A photoelectric sensor looks down at cartons on a belt and triggers a glue gun. Its holder sits on a horizontal ground bar, 9.95 mm across, and must slide along it by hand and lock. The sensor is a threaded barrel, M12 × 1 and 50 mm long. It stands upright on the infeed side, no more than 30 mm from the bar's axis, with its tip 18 mm below that axis and adjustable. Someone may catch the lead and tug the sensor's top, 32 mm above the bar, with 10 N. Two holders can come as close as 60 mm, centre to centre. With two in each machine, 400 are made a year.

The holder has two grips at right angles: a clamp that opens for the bar and a thread that keeps the sensor's height. Both fit in one milled 6061 block, 51 × 18 × 20 mm.

The bar's bore is reamed to 10 mm. A 1.5 mm slit runs from it to the near end, closed by one M5 screw 11 mm from the axis. The sensor's thread is on the other side, 22 mm from the bar, so tightening the clamp does not squeeze it.

The tug makes 10 × 32 = 320 N mm. A modest 1,000 N of grip at 0.15 friction holds 2 × 0.15 × 1,000 × 5 = 1,500 N mm.

M12 × 1 runs through the full 18 mm, so the sensor's height is set by turning it and kept by a thin nut on top. The block is 20 mm wide along the bar, which leaves 40 mm between neighbours.

The model, in CadQuery:

```python
"""Sensor holder. The bar's axis is the z axis, and the block starts at z = 0; y points up, x from the bar to the sensor."""

import cadquery as cq

# major diameter, pitch
M5 = (5, 0.8)
M12_FINE = (12, 1)
CLEAR = {3: 3.4, 4: 4.5, 5: 5.5, 6: 6.6, 8: 9}

LEAD = 0.3
SLIT = 1.5
PINCH = 6
ROD_D = 10
CLAMP_BAR = 18
SENSOR_REACH = 22
HOLDER_W = 20
HOLDER_PINCH = 11
HOLDER_END = 12


def block(x0, x1, y0, y1, z0, z1):
    return cq.Workplane("XY", origin=(x0, y0, z0)).box(x1 - x0, y1 - y0, z1 - z0, centered=False)


result = (
    block(-HOLDER_PINCH - PINCH, SENSOR_REACH + HOLDER_END, -CLAMP_BAR / 2, CLAMP_BAR / 2, 0, HOLDER_W)
    # H7, reamed or bored
    .faces(">Z").workplane(origin=(0, 0, 0))
    .cskHole(ROD_D, ROD_D + 2 * LEAD, 90)
    .faces(">Y").workplane(origin=(SENSOR_REACH, 0, HOLDER_W / 2))
    .hole(M12_FINE[0])
    .faces(">Y").workplane(origin=(-HOLDER_PINCH, 0, HOLDER_W / 2))
    .hole(CLEAR[5], CLAMP_BAR / 2)
    .faces("<Y").workplane(origin=(-HOLDER_PINCH, 0, HOLDER_W / 2))
    .hole(M5[0], CLAMP_BAR / 2)
    .cut(block(-HOLDER_PINCH - PINCH, 0, -SLIT / 2, SLIT / 2, 0, HOLDER_W))
)
```
